A live 53.5 V DC circuit board, 184 mm wide, is held 5 mm above an earthed steel floor, with soldered tails on its underside. A loose strand or a bent tail must not be able to reach the steel. Design the barrier; one a unit, 4,000 a year, in dry indoor air.

Measure x from the board's middle and y back from the rack face. The board covers y −8 to 74. Its tails begin at y 7. Six round standoffs, Ø4.2, rise from the floor at x −87.5, 12 and 87.5, y 22 and 69, before the barrier goes in.

A steel flange, fitted later, lies on the floor up to y 4. Behind the board a contactor's foot starts at y 79, and at the right a post's face is at x 93.6. The floor is powder coated and flat. Materials near the circuits must be flame retardant.

A sheet stuck to the floor needs no fasteners and stays put when the board is lifted out. I choose self-adhesive polycarbonate of V0 grade, 0.5 mm thick: stiff enough to lay over six standoffs in one go and hard for a wire strand to pierce. It leaves 4.5 mm of air under the board.

The outline is 186 × 73 mm. It starts at y 5, just behind the flange, and ends at y 78, so it covers all the tails and passes the board's rear edge by 4 mm. It stays 1 mm short of the contactor's foot.

Standoff holes are Ø5, which gives 0.4 mm all round for placing by hand. The narrowest web, at the outer standoffs, is 3 mm. The play is kept small for the right side, where the film's edge is only 0.6 mm from the post: a sheet laid hard over still clears it by 0.2 mm. With Ø6 holes and 0.9 mm of play it would lie up to 0.3 mm under the post. A steel-rule die cuts outline and holes together; the corners have a 3 mm radius.

The part in OpenSCAD (millimetres):

```openscad
// Insulating film. x = 0 lies 81 mm to the right of the board's middle; y = 0 is the rack face and z = 0 the floor.

$fn = 96;

PANEL_Y = -10;
FLANGE = 14;
TERMINALS_X = -81;
TERMINAL_BOARD_W = 184;
TERMINAL_HOLES = [for (x = [-87.5, 12, 87.5], y = [22, 69]) [TERMINALS_X + x, y]];
FILM_T = 0.5;

module film() {
    linear_extrude(FILM_T)
        difference() {
            translate([TERMINALS_X - (TERMINAL_BOARD_W + 2) / 2, PANEL_Y + FLANGE + 1])
                offset(r = 3)
                    offset(delta = -3)
                        square([TERMINAL_BOARD_W + 2, 73]);
            for (p = TERMINAL_HOLES)
                translate(p)
                    circle(d = 5);  // play round a standoff stays below the gap to the post
        }
}

film();
```
